Top cover for a four-rotor camera aircraft, used in sun and dust; 250 a year. Datum: deck plate's top z = 0, nose +y, mirrored about x = 0.

- Plate: y −202 to 153; half-width 144 at y 97, 95 at 30, 103 at −37, 44 at −150.
- Hold-down M3 posts: (59, 148), (35, −177). Their screws, with 5.7 mm heads, hold the cover through flanged bushes: shank 5 × 0.9 mm, flange 9 mm.
- Screw heads to clear, 5.7 mm: (112.4, 126.9), (95, −39.8), (42, −40), (80, 113), (93, 82.5), (78.5, −12), (41.5, −124). 7.6 mm: (106, 105), (60, −26).
- Socket, 10 mm: (0, 72). Mast foot at (0, 52): 23 × 19, with 6.4 mm legs to (±14, ±12.5).
- Arms sweep under the edge, y −130 to 131, tops at z −10.
- Camera bracket, 27 wide, ahead of y 148.
- A 50 × 150 pack drops in at y −92.5, through a plate opening 74 wide, y −173.5 to −8.5. Its 9 mm wide lead enters from the front at z −6.5.

The cover carries no load, but has to clear many things. At 250 a year, one forming tool pays where an injection mould wouldn't. So it is vacuum-formed from 1.5 mm ABS, about 0.9 mm thick when drawn, then routed.

- It overlaps the plate by 4.5 mm. Its skirt is 28 mm deep with 3° draft, and the shoulder has a 4 mm radius.
- The flanks are cut back to z −9, which leaves 1 mm over the arms.
- The battery opening is formed as a pocket 67 mm wide and 158 long. Routing takes its floor out, so the walls stay and line the plate's opening to z −20. A 14 mm notch, open below, lets the cover drop over the lead.
- Heads get 7.5 and 9.5 mm holes. The post holes are 7 mm, and mast foot and socket have 0.5 mm all round, because the plastic grows with warmth.
- Full sun sets the size of the post and head holes. A dark cover at 70 °C is 50 K warmer than when it was fitted, and ABS grows about 0.09 mm per metre and kelvin. That makes 1.5 mm over the 338 mm from a rear post to the far front head, where the holes give 1 + 0.9 = 1.9 mm. Holes of 6 and 6.5 mm would give only 0.5 + 0.4 = 0.9 mm, and the cover would bind and bow. The 9 mm flanges still cover the post holes when the cover has moved its full 1 mm. The cover must also be free to slide under the bushes' flanges. Their 0.9 mm shanks are only as long as the nominal wall, and drawn walls vary, so a thicker one is pinched. The bushes' designer is asked for shanks 0.2 mm longer than the thickest wall measured at the posts, which makes 1.1 mm for the nominal wall.
- The nose notch widens from 28 to 35 mm round the bracket.

CAD program (build123d, mm):

```python
"""Canopy."""

import math
from functools import cache
from build123d import *

SPACER_D = 6
OUTLINE = [(85, 158, 200), (145, 148, 30), (149, 88, 15), (99, 59, 50), (100, -6, 185),
           (109, -42, 17), (55, -101, 60), (43, -193, 40), (14, -207, 35)]
NOSE_Y = OUTLINE[0][1]
NOTCH_Y, NOTCH_MOUTH, NOTCH_BACK, NOTCH_R = 143, 35, 28, 3.5  # for the camera bracket
CANOPY_POSTS = [(59, 148), (35, -177)]  # their screws also hold the canopy
BAY_POST = (41.5, -124)
PLAIN_POSTS = [(80, 113), (93, 82.5), (78.5, -12), BAY_POST]
WALL = 0.9
SKIRT, DRAFT, SHOULDER_R = 28, 3, 4
RECESS_W, RECESS_FRONT, RECESS_REAR, RECESS_R = 67, -12, -170, 9
RECESS_RIM_R, RECESS_FLOOR_R = 3, 3
RECESS_DEPTH, RECESS_WALL = 25, 20  # as formed; as trimmed, which takes its floor out
FLANK_FRONT, FLANK_REAR, FLANK_DEPTH, FLANK_R, FLANK_X = 141, -153, 9, 10, 42  # the arms swing under it
LEAD_NOTCH_W, LEAD_NOTCH_H, LEAD_NOTCH_L = 14, 25, 10  # open below, so the canopy drops over the battery lead
HEAD_HOLE, PIVOT_HEAD_HOLE = 7.5, 9.5  # wide, as the cover grows in the sun
CANOPY_BUSH_HOLE, CANOPY_PLAY = 7, 0.5  # the plastic grows with warmth
TUBE_D = 16
ARM_LENGTH = 266  # pivot to rotor
FRONT_PIVOT, FRONT_SWEEP = (106, 105), 20
REAR_PIVOT, REAR_SWEEP = (60, -26), -40
CLAMP_Y = 11  # clamp screws, from the tube's axis
HINGE_SCREWS_X = (-8, 14)
HINGE_EAR_R = 4
HINGE_HALF_W = CLAMP_Y + HINGE_EAR_R
OVERTRAVEL = 1.5  # degrees from the locked arm to its open stop
MAST_Y = 52
MAST_SOCKET_Y = 72
MAST_SOCKET_D = 10
MAST_FOOT_W = 23
MAST_FOOT_L = 19
MAST_SCREW = (14, 12.5)
MAST_LEG_W = 6.4
TOP = (Align.CENTER, Align.CENTER, Align.MAX)


def both_sides(points):
    return [(side * x, *rest) for x, *rest in points for side in (-1, 1)]


def mirrored(half):
    """A closed outline from its right half."""
    return half + [(-x, y, r) for x, y, r in reversed(half)]


def polar(centre, radius, angle):
    return centre[0] + radius * math.cos(math.radians(angle)), centre[1] + radius * math.sin(math.radians(angle))


def stop_posts():
    """The first meets the open front hinge, the second the open rear tube and the folded front tube, the third the folded rear hinge."""
    front_sweep, rear_sweep = FRONT_SWEEP + OVERTRAVEL, REAR_SWEEP + OVERTRAVEL
    front = polar(polar(FRONT_PIVOT, HINGE_SCREWS_X[1], front_sweep), HINGE_HALF_W + SPACER_D / 2, front_sweep + 90)
    touch = (TUBE_D + SPACER_D) / 2
    beside = polar(REAR_PIVOT, touch, rear_sweep + 90)
    along = (FRONT_PIVOT[0] - touch - beside[0]) / math.cos(math.radians(rear_sweep))
    folded = (REAR_PIVOT[0] - HINGE_HALF_W - SPACER_D / 2, REAR_PIVOT[1] - HINGE_SCREWS_X[1])
    return [front, polar(beside, along, rear_sweep), folded]


FRAME_POSTS = both_sides(stop_posts() + PLAIN_POSTS)
PIVOTS = both_sides([FRONT_PIVOT, REAR_PIVOT])
MAST_SCREWS = both_sides([(MAST_SCREW[0], way * MAST_SCREW[1]) for way in (-1, 1)])


def rounded(corners):
    """A polygon of (x, y, radius) corners."""
    turn = sum(a[0] * b[1] - b[0] * a[1] for a, b in zip(corners, corners[1:] + corners[:1]))
    with BuildSketch() as shape:
        Polygon(*[c[:2] for c in (corners if turn > 0 else corners[::-1])], align=None)
        for x, y, radius in corners:
            if radius:
                fillet(shape.vertices().sort_by_distance((x, y, 0))[0], radius)
    return shape.sketch


def box_corners(x0, x1, y0, y1, radius):
    return [(x0, y0, radius), (x1, y0, radius), (x1, y1, radius), (x0, y1, radius)]


@cache
def body_outline(inset=0):
    with BuildSketch() as shape:
        add(rounded(mirrored(OUTLINE)))
        if inset:
            offset(amount=-inset)
    return shape.sketch


def recess_outline(grow=0):
    half = RECESS_W / 2 + grow
    return rounded(box_corners(-half, half, RECESS_REAR - grow, RECESS_FRONT + grow, RECESS_R + grow))


def notch_outline():
    """Runs on past the nose, as far again as it is deep."""
    return rounded(mirrored([(NOTCH_MOUTH - NOTCH_BACK / 2, 2 * NOSE_Y - NOTCH_Y, 0), (NOTCH_BACK / 2, NOTCH_Y, NOTCH_R)]))


def canopy_form(inset, depth):
    """All that lies under the canopy's outer face (inset 0) or under its inner face (inset WALL), down to depth."""
    top, floor = WALL - inset, WALL - RECESS_DEPTH - inset
    with BuildPart() as form:
        extrude(Pos(0, 0, top) * body_outline(inset), amount=top + depth, dir=(0, 0, -1), taper=-DRAFT)
        fillet(form.faces().sort_by(Axis.Z)[-1].edges(), SHOULDER_R - inset)
        extrude(Pos(0, 0, top) * recess_outline(inset), amount=top - floor, dir=(0, 0, -1), taper=DRAFT, mode=Mode.SUBTRACT)
        fillet(form.faces().sort_by(Axis.Z)[-1].inner_wires()[0].edges(), RECESS_RIM_R - inset)
        fillet(form.edges().filter_by_position(Axis.Z, floor - 0.01, floor + 0.01), RECESS_FLOOR_R + inset)
    return form.part


def lead_notch_outline():
    half = LEAD_NOTCH_W / 2
    return rounded(box_corners(-half, half, RECESS_FRONT - LEAD_NOTCH_L, RECESS_FRONT + LEAD_NOTCH_L, NOTCH_R))


def mast_window():
    with BuildSketch() as shape:
        with Locations((0, MAST_Y)):
            add(mast_foot_outline())
        offset(amount=CANOPY_PLAY)
    return shape.sketch


CANOPY_HOLES = [(both_sides(CANOPY_POSTS), CANOPY_BUSH_HOLE), (FRAME_POSTS, HEAD_HOLE), (PIVOTS, PIVOT_HEAD_HOLE),
                ([(0, MAST_SOCKET_Y)], MAST_SOCKET_D + 2 * CANOPY_PLAY)]


def mast_foot_outline():
    with BuildSketch() as shape:
        Rectangle(MAST_FOOT_W, MAST_FOOT_L)
        for x, y in MAST_SCREWS[:2]:
            SlotCenterPoint((0, 0), (x, y), MAST_LEG_W)
        fillet(shape.vertices().filter_by(lambda v: abs(v.X) < MAST_FOOT_W / 2 + 0.01 and abs(v.Y) < MAST_FOOT_L / 2 + 0.01), 2.5)
    return shape.sketch


flank = rounded([(FLANK_REAR, -2 * SKIRT, 0), (FLANK_FRONT, -2 * SKIRT, 0), (FLANK_FRONT, -FLANK_DEPTH, FLANK_R), (FLANK_REAR, -FLANK_DEPTH, FLANK_R)])
with BuildPart() as canopy:
    add(canopy_form(0, SKIRT + 2))
    add(canopy_form(WALL, SKIRT + 4), mode=Mode.SUBTRACT)
    with Locations((0, 0, -SKIRT)):
        Box(ARM_LENGTH * 2, ARM_LENGTH * 2, SKIRT, align=TOP, mode=Mode.SUBTRACT)
    for side in (-1, 1):
        extrude(Plane.YZ.offset(side * FLANK_X) * flank, amount=side * ARM_LENGTH, mode=Mode.SUBTRACT)
    extrude(notch_outline(), amount=2 * SKIRT, both=True, mode=Mode.SUBTRACT)
    extrude(Pos(0, 0, -RECESS_WALL) * recess_outline(2 * WALL), amount=-SKIRT, mode=Mode.SUBTRACT)
    extrude(Pos(0, 0, LEAD_NOTCH_H - SKIRT) * lead_notch_outline(), amount=-SKIRT, mode=Mode.SUBTRACT)
    extrude(mast_window(), amount=2 * WALL, both=True, mode=Mode.SUBTRACT)
    for places, d in CANOPY_HOLES:
        with Locations(*places):
            Cylinder(d / 2, 4 * WALL, mode=Mode.SUBTRACT)

result = canopy.part
```
